People won't line a loaded dolly up perfectly, so the dock's mouth needs a plate on each side to steer it in. It should catch a dolly that comes 30 mm off to the side.

Zero is the top of the floor rail, and the vertical plane of the dock bar's inner face. A tie strip lies just inside that plane, with its top at 127 high; the plate joins its outer face 3 mm behind the strip's front end. From that end the floor rail runs on for another 54 mm. The dolly's frame passes between 137 and 167 high, 1 mm inside the plane. A moving bumper comes down to 172 overhead.

Allow a 1 kN push square to the plate at 152 high. Steel dock, welded and painted, 80 a year.

The plate stands upright on the floor rail, welded to it and to the strip. To gain 30 mm sideways in about 54 mm of length it must flare by at least 29°. I set it at 35°: a plate 60 long then opens by 34 mm and still ends on the rail.

It is 165 high, which covers nearly the whole dolly frame and leaves 7 mm under the bumper. Laser-cut S235, 12 thick, needs no folds or ribs: 1 kN × 152 mm over a modulus of 60 × 12² / 6 = 1,440 mm³ is 106 MPa, without counting the strip's support.

Above the strip the root edge steps back 2 mm. At 35° that puts it about 1 mm behind the dock bar's face, so a dolly's corner does not catch on the way out. The upper outer corner is bevelled by 20 mm.

The part in OpenSCAD (millimetres):

```openscad
// Entry plate, drawn before it is turned to its flare: x runs along it from the root edge, y across it from mid-thickness, z up from the floor rail's top.
//
// DOCK_Z and GUIDE_TOP are heights above the floor, which lies FLOOR_RAIL_T below the rail's top.

$fn = 96;

FLOOR_RAIL_T = 25;
DOCK_Z = 167;
ENTRY_L = 60;
ENTRY_H = 165;
ENTRY_T = 12;
ENTRY_CORNER = 20;
ENTRY_RELIEF = 2;  // above the guide strip the plate's root stands back, so that a dolly's corner misses it on the way out
LATCH_W = 30;
GUIDE_TOP = DOCK_Z - LATCH_W / 2;

step = GUIDE_TOP - FLOOR_RAIL_T;

module plate() {
    rotate([90, 0, 0])
        linear_extrude(height = ENTRY_T, center = true)
            polygon([
                [0, 0],
                [ENTRY_L, 0],
                [ENTRY_L, ENTRY_H - ENTRY_CORNER],
                [ENTRY_L - ENTRY_CORNER, ENTRY_H],
                [ENTRY_RELIEF, ENTRY_H],
                [ENTRY_RELIEF, step + ENTRY_RELIEF],
                [0, step]
            ]);
}

plate();
```
